We need a lid over the battery bay of an outdoor robot. It keeps spray and dropped screws off the battery, and stays on for good.

Take the bay's middle as zero, and heights from the top of the frame tubes. The two tubes are 40 mm square mild steel with 3 mm corner radii. They run fore and aft, with 240 mm between their inner faces. The bay's folded tub is 420 long, and its end walls rise between the tubes to 4.5 below their tops. The battery's top is 50 below.

One charging cable, 6 mm thick, comes down through the lid 117.5 behind the middle and 90 to the right, in a bought membrane grommet for a 16 mm hole. Nothing rests on the lid. The frame is painted as a whole afterwards. We build 50 a year.

The lid only has to close a gap between two steel tubes, so it is a flat sheet of S235 that can be welded to them. It measures 420 x 240 mm, the full length of the tub and the full gap between the tubes.

With no load on it, 1 mm is enough. Its top lies 3 mm below the tubes' tops, where their corner radius ends, so its edges meet flat metal. Its underside is then 4 mm down and clears the tub's end walls by 0.5.

The one hole is 16 mm, for the grommet, and leaves 22 mm of sheet to the nearest edge. Outline and hole are cut by laser in one go, and there is nothing to fold. The lid gets its paint with the welded frame.

CAD program (build123d, mm):

```python
"""Battery lid. Origin in the middle of its top face, 3 below the tubes' tops; x runs rearward, y to the right."""

from build123d import *

AXLE_PITCH = 515
TUBE = 40
TUBE_R = 3
SPINE_Y = 140
SPINE_Z = 315
SPINE_TOP = SPINE_Z + TUBE / 2
SPINE_IN = SPINE_Y - TUBE / 2
T = 2
TUB_L = 420
BAY_X = AXLE_PITCH / 2
BAY_LID_T = 1
BAY_LID_Z = SPINE_TOP - TUBE_R
DRIVER_XS = (120, BAY_X, 395)
LANE_Y = 103
TRUNKS = {name: (300 + 22 * i, side * LANE_Y) for side, names in ((-1, ("edge", "stop", "left lamp", "key")), (1, ("head", "right lamp", "main", "release"))) for i, name in enumerate(names)}
GROMMET_HOLE = 22
CHARGE_HOLE = (-140, 90)
LEAD_HOLE = 16
UP = Vector(0, 0, 1)
AFT = Vector(1, 0, 0)
SIDES = (-1, 1)
HANGING = (Align.CENTER, Align.CENTER, Align.MAX)


def facing(point, way, across=None):
    """A place at point whose z axis points along way."""
    return Plane(Vector(point), x_dir=across, z_dir=way).location


def drill(places, d, depth=3 * T):
    """Holes from each place down its z axis."""
    with Locations(*places):
        Cylinder(d / 2, depth, align=HANGING, mode=Mode.SUBTRACT)


def on_level(points, z, way=UP):
    return [facing((x, y, z), way, AFT) for x, y in points]


LID_GROMMETS, TRUNK_GROMMETS = on_level([(x, s * LANE_Y) for x in DRIVER_XS for s in SIDES], BAY_LID_Z), on_level([*TRUNKS.values(), CHARGE_HOLE], BAY_LID_Z)
bay = -1

with BuildPart() as part:
    Box(TUB_L, 2 * SPINE_IN, BAY_LID_T, align=HANGING)
    for places, d in ((LID_GROMMETS, GROMMET_HOLE), (TRUNK_GROMMETS, LEAD_HOLE)):
        drill([Pos(-bay * BAY_X, 0, -BAY_LID_Z) * p for p in places], d)

result = part.part
```
